A prosthetic finger has a narrow steel link on its palm side. Objects held in the hand would press on its edges, so it needs a broader grip surface that moves with it.
- Link: 4 mm thick, shank 3.8 mm high. Positions are from its rear pin, on the shank's centreline.
- A lug hangs from the shank, from 2.4 to 10.3 mm ahead and down to 7.9 mm below. A flat drive member enters it from below and behind and must stay free.
- The drive pin, 2 mm, moves in the lug 5.8 mm below the centreline. For service it is pushed out sideways 8.2 mm ahead.
- The finger's side walls are 9.8 mm apart, and the part passes between them.
- Contact with held objects, sweat and dirt. 800 a year.

Small, rounded and hollowed from two sides, the pad suits sintered PA12: no mould, and a surface kinder to held objects than the link's steel edges.

It is 9 mm wide, which leaves 0.4 mm to each side wall of the finger. A 4.2 mm groove fits over the lowest 0.9 mm of the link's shank, with 0.1 mm each side for adhesive. Round the lug the groove runs right through the bottom, so the drive member stays free. Two cheeks of 2.4 mm stand beside the lug and join into one block ahead of it, from 11.1 mm to 19 mm.

A 2.4 mm cross hole lies 8.2 mm ahead and 5.8 mm below, so the drive pin can be pushed out with the pad in place. The lower corners are rounded to 2 mm and the side edges to 1.2 mm for the grip. Each flank has a shallow oval dimple.

CAD program (build123d, mm):

```python
"""Link pad. The grip under the proximal segment; it straddles the link's lug. The drive pin is pushed out through the hole at the slot's far end."""

from build123d import *

Y = Vector(0, 1, 0)
PIN = 2
LINK_T = 4
LINK_SHANK = 3.8
LUG_R = 2.1
LUG_PIN, FOLD_SLOT = complex(4.5, -5.8), 3.7  # the drive pin at rest, and its travel along the slot in the lug, which lets a knocked finger fold by 30 to 40 degrees
LINK_PAD_W, LINK_PAD_OUTLINE = 9, [(6.4, -1), (3.6, -3.6), (3.6, -7), (9.4, -9), (15, -8.8), (19, -3.9), (19, -1)]
LINK_PAD_DIMPLE, LINK_PAD_DIMPLE_AT = (8.6, 3.6, 0.4), (10.6, -5.5)


def rod(at, along, d, length):
    return Solid.make_cylinder(d / 2, length, Plane(Vector(at), z_dir=along))


def block(x, y, z):
    return Solid.make_box(x[1] - x[0], y[1] - y[0], z[1] - z[0], Plane((x[0], y[0], z[0])))


def stadium(frame, length, width, z0, z1, corner=None):
    with BuildPart() as part:
        with BuildSketch(Plane(frame).offset(z0)):
            RectangleRounded(length, width, corner) if corner else SlotOverall(length, width)
        extrude(amount=z1 - z0)
    return part.part


CUT = Mode.SUBTRACT

with BuildPart() as part:
    with BuildSketch(Plane.XZ) as side:
        Polygon(*LINK_PAD_OUTLINE, align=None)
        fillet(side.vertices().filter_by(lambda v: v.Y < -2), 2)
    extrude(amount=LINK_PAD_W / 2, both=True)
    fillet([e for f in part.faces().filter_by(Axis.Y) for e in f.edges() if e.center().Z < -1.1], 1.2)
    length, width, deep = LINK_PAD_DIMPLE
    add([stadium(Plane.XZ.location * Pos(*LINK_PAD_DIMPLE_AT, side * LINK_PAD_W / 2), length, width, -deep, deep) for side in (-1, 1)], mode=CUT)
    half = LINK_T / 2 + 0.1
    add([block((0, 25), (-half, half), (-LINK_SHANK / 2 - 0.1, 0)), block((0, LUG_PIN.real + FOLD_SLOT + LUG_R + 0.8), (-half, half), (-10, 0))], mode=CUT)
    add(rod((LUG_PIN.real + FOLD_SLOT, -LINK_PAD_W, LUG_PIN.imag), Y, PIN + 0.4, 2 * LINK_PAD_W), mode=CUT)

result = part.part
```
